- Gives a small robot buggy its grip on classroom floors. Datum: the wheel's middle plane and axis.
- The axle must stand 33 mm above the floor.
- Rim: ABS, with seats of 24.8 mm radius that end at ±12.2. Outside each seat stands a lip of 26.3 mm radius, 1.3 thick.
- Inside: a sponge ring, 60 mm across, 48 mm bore, 19 wide, gives support.
- Load: 1.2 N on the floor; drive torque 0.027 N m, a thrust of 0.8 N. The tyre must not creep on the rim.
- Gearbox face: 16.8 mm inboard.
- Fitted by hand, without glue, and replaceable when worn.
- 10,000 a year.

A thrust of 0.8 N under 1.2 N of load needs a friction of about 0.7. Natural rubber gives that on a clean floor; hard plastic doesn't.

The beads are moulded at 23.8 mm radius, so on the seats they stretch by 4 %. By estimate that holds more than 0.1 N m against creep, to be tested, and the drive gives 0.027. Going over the lips takes 10 % of stretch, which hands can manage.

The wall under the tread is 2.2 mm and the sponge backs it up, so the tyre stays round under so small a load. It is 28 mm wide and stands 0.5 mm past the rim on each side.

Six rows of 30 blocks, about 0.7 mm high, leave gaps for dust. The mould parts round the middle of the tread, where a fine ridge remains, and the soft blocks give as each half draws off. The cured tyre is then stretched off the core.

The model, in FreeCAD:

```python
"""Tyre."""

import math

import FreeCAD as App
import Part
from FreeCAD import Vector

TYRE_R = 33
TYRE_W = 28
TREAD_DEPTH = 0.7
TYRE_WALL = 2.2
TREAD_BLOCKS = 30
TREAD_GAP = 2.9  # degrees between two blocks
TREAD_ROWS = ((1, 3.8), (5.4, 8.1))  # each side of the middle
SHOULDER_FROM, SHOULDER_TO, SHOULDER_R = 9.6, 13.3, 31
SEAM_W, SEAM_H = 0.5, 0.2  # the ridge round the tread's middle
BEAD_W = 2.2
BEAD_GRIP = 1
RIM_W = 27
LIP_R, LIP_T = 26.3, 1.3
SEAT_R = 24.8

ORIGIN, AXIS = Vector(0, 0, 0), Vector(0, 0, 1)


def polyline(*points):
    return Part.makePolygon([Vector(r, 0, z) for r, z in points]).Edges


def arc(*points):
    return Part.Arc(*[Vector(r, 0, z) for r, z in points]).toShape()


def face(edges):
    return Part.Face(Part.Wire(Part.sortEdges(edges)[0]))


half, base = TYRE_W / 2, TYRE_R - TREAD_DEPTH
inner, seat, lip = base - TYRE_WALL, SEAT_R - BEAD_GRIP, RIM_W / 2 - LIP_T
crown = TREAD_ROWS[1][1]

# the shoulder's arc leaves the crown along the axis
drop, rise = base - SHOULDER_R, SHOULDER_TO + 0.2 - crown
bend = (drop**2 + rise**2) / (2 * drop)
turn = math.asin(rise / bend) / 2
shoulder_mid = (base - bend + bend * math.cos(turn), crown + bend * math.sin(turn))

side = polyline((base + SEAM_H, 0), (base, SEAM_W / 2), (base, crown))
side.append(arc((base, crown), shoulder_mid, (SHOULDER_R, SHOULDER_TO + 0.2)))
side.append(arc((SHOULDER_R, SHOULDER_TO + 0.2), (28.7, half), (LIP_R + 0.05, lip + 0.9)))
side += polyline((LIP_R + 0.05, lip + 0.9), (LIP_R + 0.05, lip), (seat, lip - 0.2), (seat, lip - BEAD_W), (LIP_R, lip - BEAD_W))
side.append(arc((LIP_R, lip - BEAD_W), (28.6, half - 2.7), (inner, crown)))
other_side = [e.mirror(ORIGIN, AXIS) for e in side]
carcass = face(side + other_side + polyline((inner, crown), (inner, -crown)))

blocks = []
for start, end in TREAD_ROWS:
    blocks.append(face(polyline(
        (base - 0.3, start - 0.2), (TYRE_R, start + 0.1), (TYRE_R, end - 0.1), (base - 0.3, end + 0.2), (base - 0.3, start - 0.2)
    )))
shoulder = [arc((TYRE_R - 0.1, SHOULDER_FROM), (TYRE_R - 0.5, 11.5), (SHOULDER_R + 0.8, SHOULDER_TO))]
shoulder += polyline((SHOULDER_R + 0.8, SHOULDER_TO), (SHOULDER_R - 0.2, SHOULDER_TO), (base - 0.6, SHOULDER_FROM - 0.3), (TYRE_R - 0.1, SHOULDER_FROM))
blocks.append(face(shoulder))

row = [b.revolve(ORIGIN, AXIS, 360 / TREAD_BLOCKS - TREAD_GAP) for b in blocks]
row += [b.mirror(ORIGIN, AXIS) for b in row]

tread = []
for i in range(TREAD_BLOCKS):
    angle = TREAD_GAP / 2 + i * 360 / TREAD_BLOCKS
    tread += [b.rotated(ORIGIN, AXIS, angle) for b in row]
tyre = carcass.revolve(ORIGIN, AXIS, 360).fuse(tread)

result = tyre
Part.show(result)
```
